- Turns the seat turret of a hospital wheelchair, slowly and in short moves.
- Mating gear: 104 teeth, module 2, 20 degrees, aluminium, 12 mm wide; centre distance 121 mm.
- Datum: the lower face of a 20 x 32 x 7 ball bearing that supports the pinion. The mating gear lies from 9 to 21 mm above it. The bearing sits flush in a fixed boss.
- Drive: a worm gear motor whose 12 mm shaft, with a 4 mm key, slides in from below after the pinion is in place. The shaft ends 20 mm above the datum.
- Torque: 6 N m in motion, 11.4 at the peak; the locked worm holds up to 25.
- Lightly greased, indoors. One per chair, 60 chairs a year.

A centre distance of 121 mm at module 2 leaves 17 teeth for the pinion. That is also about the fewest that a standard 20 degree hob cuts without undercutting.

The worst load is the locked worm: 25 N m / 17 mm = 1.47 kN at the teeth. On 11 mm of face width the root stress is 1,470 / (11 x 2 x 0.30) = 223 MPa. C45 steel takes that without hardening.

Below the teeth a 20 mm journal, 7 mm long, is a press fit in the bearing. A 22.6 mm shoulder rests on the inner ring only and lifts the teeth 2 mm clear of the boss. Journal and shoulder are both smaller than the tooth root, so the hob runs out freely.

The 12 mm bore and its keyway go right through, so the motor shaft can enter from below. The thinnest place is over the keyway in the journal, where about 2 mm remain.

CAD program (CadQuery, mm):

```python
"""Pinion."""

import math
import cadquery as cq

MODULE = 2
PINION_TEETH = 17
BACKLASH = 0.2
TURRET_LOW = 174
TURRET_TOP = 186
PINION_BEARING = (20, 32, 7)
PINION_BOSS_TOP = 172
PINION_KEY = (4, 12, 13, 29)


def sin(a):
    return math.sin(math.radians(a))


def cos(a):
    return math.cos(math.radians(a))


def polar(r, a):
    return (r * cos(a), r * sin(a))


def gear(plane, teeth):
    """Involute spur teeth of 20 degrees, the first on +X."""
    pitch = MODULE * teeth / 2
    base, root, tip = pitch * cos(20), pitch - 1.25 * MODULE, pitch + MODULE

    def involute(r):
        a = math.acos(min(base / r, 1))
        return math.degrees(math.tan(a) - a)

    def half(r):
        return 90 / teeth - math.degrees(BACKLASH / 4 / pitch) + involute(pitch) - involute(r)

    start = max(base, root)
    profile = plane.moveTo(*polar(root, -half(root)))
    for k in range(teeth):
        a = 360 * k / teeth
        if k > 0:
            profile = profile.lineTo(*polar(root, a - half(root)))
        if base > root:
            profile = profile.lineTo(*polar(base, a - half(root)))
        profile = (
            profile
            .threePointArc(polar(pitch, a - half(pitch)), polar(tip, a - half(tip)))
            .threePointArc(polar(tip, a), polar(tip, a + half(tip)))
            .threePointArc(polar(pitch, a + half(pitch)), polar(start, a + half(start)))
        )
        if base > root:
            profile = profile.lineTo(*polar(root, a + half(root)))
    return profile.close()


PINION_LOW = PINION_BOSS_TOP - PINION_BEARING[2]

width, d = PINION_KEY[:2]
low, top = TURRET_LOW - PINION_LOW, TURRET_TOP - PINION_LOW - 1
journal = (PINION_BEARING[0] + 0.012) / 2  # m5

hub = (
    cq.Workplane("XZ")
    .polyline([
        (d / 2, 0.4),
        (d / 2 + 0.4, 0),
        (journal - 0.3, 0),
        (journal, 0.3),
        (journal, PINION_BEARING[2]),
        (11.3, PINION_BEARING[2]),
        (11.3, low),
        (d / 2, low),
    ])
    .close()
    .revolve(360, (0, 0, 0), (0, 1, 0))
)
toothed = gear(
    cq.Workplane("XY", origin=(0, 0, low)).circle(d / 2), PINION_TEETH
).extrude(top - low)
keyway = cq.Workplane("XY").box(
    d / 2 + 0.45 * width, width, top, centered=(False, True, False)
)

result = hub.union(toothed).cut(keyway)
```
